- Right-hand side of a suction funnel that narrows from the floor to a round pipe.
- Inner corners as (x, y, z) in mm: x rearward from the first corner, y out from the middle plane, z up from the skids' soles.
- Along the end plate: (0, 169, 90), (51, 169, 90) and (-28, 169, 72).
- Along the throat plate: (62, 85, 249), (10, 52, 310) and (-1, 41, 324).
- The front plate joins from (-28, 169, 72) to (-1, 41, 324), and a rear gusset from (51, 169, 90) to (62, 85, 249).
- It helps to carry 2.3 kN of rearward push from the front plate to the throat.
- A lump that jams between the auger and the funnel loads the funnel with 8 kN sideways, partly through the front plate.
- Abrasive sludge inside, under suction.
- 20 a year.

The six corners don't lie in one plane. They form two facets that meet along a ridge from (0, 169, 90) to (10, 52, 310). Two separate plates would need a seam there, 250 mm long, right in the stream of grit. One laser-cut blank of 304 with a single fold of about 17 degrees does without it.

The fold has an inner radius of 6.5 mm, which suits 5 mm sheet and leaves no sharp corner inside for sludge to pack into.

The sheet lies wholly outside the given inner corners, so its thickness takes nothing from the passage. At each border only its inner edge touches the neighbour. That leaves an open corner, which a welder can fill from outside.

The 5 mm gives the push from the front plate a stiff path to the throat, and allows for wear. Its stress is still to be tested, under that push and under the 8 kN of a jam.

The part in CadQuery (millimetres):

```python
"""Right wing. The brief's first corner lies at x = -1018 here; y and z are the brief's own."""

import math
import cadquery as cq

PIPE_Z = 370
PIPE_FRONT = -808
ELBOW_R, ELBOW_ANGLE = 150, 30
NECK_ANGLE, NECK_L, COLLAR_L, THROAT_T = 40, 71, 20, 10
FLANGE_T = 10
MOUTH_S = 169
MOUTH_T = 5
MOUTH_BEND = 6.5
MOUTH_LOW = 12
MOUTH_REAR, MOUTH_RIDGE, MOUTH_CHIN = (-967, 90), (-1018, 90), (-1056, 66)  # corners of the end plate
MOUTH_FRONT = (-1046, 70)
WING_SLOPE = 0.53
THROAT_FRONT, THROAT_RIDGE, THROAT_GUSSET, THROAT_REAR, THROAT_REAR_S = 68, 50, -30, -70, 45


def polar(centre, r, angle):
    return centre[0] + r * math.cos(math.radians(angle)), centre[1] + r * math.sin(math.radians(angle))


ELBOW_END = polar((PIPE_FRONT, PIPE_Z - ELBOW_R), ELBOW_R, 90 + ELBOW_ANGLE)
NECK_WAY = polar((0, 0), 1, 180 + NECK_ANGLE)
NECK = cq.Plane(
    origin=(ELBOW_END[0], 0, ELBOW_END[1]),
    xDir=(NECK_WAY[1], 0, -NECK_WAY[0]),
    normal=(NECK_WAY[0], 0, NECK_WAY[1]),
)  # z runs down the neck, x up and forward
COLLAR_AT = NECK_L + 2 * FLANGE_T
THROAT = cq.Plane(
    origin=NECK.toWorldCoords((0, 0, COLLAR_AT + COLLAR_L + THROAT_T)),
    xDir=NECK.xDir,
    normal=NECK.zDir,
)


def throat_point(u, s=None):
    """On the throat, u up from its middle; on this wing unless s is given."""
    p = THROAT.toWorldCoords((u, 0, 0))
    return cq.Vector(p.x, MOUTH_S - WING_SLOPE * (p.z - MOUTH_RIDGE[1]) if s is None else s, p.z)


def facet(a, b, c):
    """The plane through three points, facing out of the mouth."""
    normal = (b - a).cross(c - a).normalized()
    if normal.dot(a - cq.Vector(-1000, 0, 150)) <= 0:
        normal = normal * -1
    return cq.Plane(origin=a, xDir=b - a, normal=normal)


def end_corner(xz, side=1):
    return cq.Vector(xz[0], side * MOUTH_S, xz[1])


WING = facet(end_corner(MOUTH_RIDGE), end_corner(MOUTH_REAR), throat_point(THROAT_RIDGE))
WING_LIP = facet(end_corner(MOUTH_RIDGE), end_corner(MOUTH_CHIN), throat_point(THROAT_RIDGE))
GUSSET = facet(end_corner(MOUTH_REAR), throat_point(THROAT_GUSSET), throat_point(THROAT_REAR, THROAT_REAR_S))
MOUTH_FACE = facet(end_corner(MOUTH_FRONT, 0), end_corner(MOUTH_FRONT), throat_point(THROAT_FRONT, 0))
MOUTH_BACK = facet(end_corner(MOUTH_REAR, 0), end_corner(MOUTH_REAR), throat_point(THROAT_REAR, 0))
MOUTH_TOP = cq.Plane(origin=THROAT.origin, xDir=THROAT.xDir, normal=THROAT.zDir * -1)


def mouth_room():
    """The right half of the inside of the mouth. Each plate lies on one of its faces."""
    room = cq.Workplane("XY", origin=(MOUTH_RIDGE[0], 0, MOUTH_LOW)).box(
        400, MOUTH_S, 400, centered=(True, False, False)
    )
    for plane in (MOUTH_FACE, MOUTH_BACK, MOUTH_TOP, WING, WING_LIP, GUSSET):
        room = room.cut(cq.Workplane(plane).rect(2000, 2000).extrude(1000))
    return room


def room_face(plane, room):
    return max(room.faces("%PLANE").vals(), key=lambda f: f.normalAt().dot(plane.zDir))


ridge = (end_corner(MOUTH_RIDGE) + throat_point(THROAT_RIDGE)) * 0.5
room = mouth_room().edges(cq.selectors.NearestToPointSelector(ridge.toTuple())).fillet(MOUTH_BEND)
bend = room.faces("%CYLINDER").val()

result = (
    cq.Workplane(obj=room_face(WING, room).thicken(MOUTH_T))
    .union(cq.Workplane(obj=bend.thicken(MOUTH_T)))
    .union(cq.Workplane(obj=room_face(WING_LIP, room).thicken(MOUTH_T)))
)
```
